Between a stepper motor's front rotor core and its front ball bearing, a ring must set the distance and pass on an end force of up to 26 N while all three turn together. With the core's end face as zero, the bearing's inner ring begins at 4.225 mm; its face is 7.5 mm across, and a fixed shield starts at 7.9 mm that must not be touched. The shaft inside is 5.05 mm at the core, tapering to 5.005 mm within the first 0.5 mm; stray magnetic flux should not be led into the bearing, and 500,000 rings a year are wanted.

A steel ring would be a magnetic bridge from core to bearing, and a turned brass one costs more than a moulding. Glass-filled nylon, PA6-GF30, doesn't carry flux and is stiff enough: 26 N on its smallest section, 21 mm² at the bearing end, is about 1.2 MPa.

The length is the 4.225 mm between the two faces. The outside is 7.5 mm at the core and tapers by 1 degree to 7.35 mm at the bearing. The draft that the mould needs thus also keeps the ring away from the shield: slipped 0.1 mm off centre, its edge lies 3.77 mm from the axis, 0.02 mm past the inner ring's face but still 0.18 mm short of the shield.

The bore is 5.2 mm at the bearing and opens by half a degree to 5.27 mm at the core, where the shaft is thicker. It slips on with about 0.1 mm a side, as the ring only has to space, not to centre.

CAD program (FreeCAD, mm):

```python
"""Front spacer."""

import math

import FreeCAD as App
import Part
from FreeCAD import Vector

LENGTH = 40
SHEET = 0.5
STATOR_SHEETS = 46
STACK = STATOR_SHEETS * SHEET
CORE_SHEETS = 18
CORE_L = CORE_SHEETS * SHEET
MAGNET_T = 2.5
COLLAR_L = MAGNET_T + 0.05  # the shaft's collar, not this ring: it sets the two rotor cores apart, with a magnet and its glue between them
SPACER_D, SPACER_BORE = 7.5, 5.2
BEARING_W = 5
REAR_H = 9
LINER_DRAFT = 0.5
MOULD_DRAFT = 1  # degrees
MIDDLE_Z = REAR_H + STACK / 2
FRONT_CORE_Z = MIDDLE_Z + COLLAR_L / 2
FRONT_BEARING_Z = LENGTH - BEARING_W
FRONT_SPACER_L = FRONT_BEARING_Z - FRONT_CORE_Z - CORE_L


def lean(height, degrees):
    return height * math.tan(math.radians(degrees))


length = FRONT_SPACER_L

collar = Part.makeCone(SPACER_D / 2, SPACER_D / 2 - lean(length, MOULD_DRAFT), length)
bore = Part.makeCone(SPACER_BORE / 2 + lean(length, LINER_DRAFT), SPACER_BORE / 2, length)

result = collar.cut(bore)
Part.show(result)
```
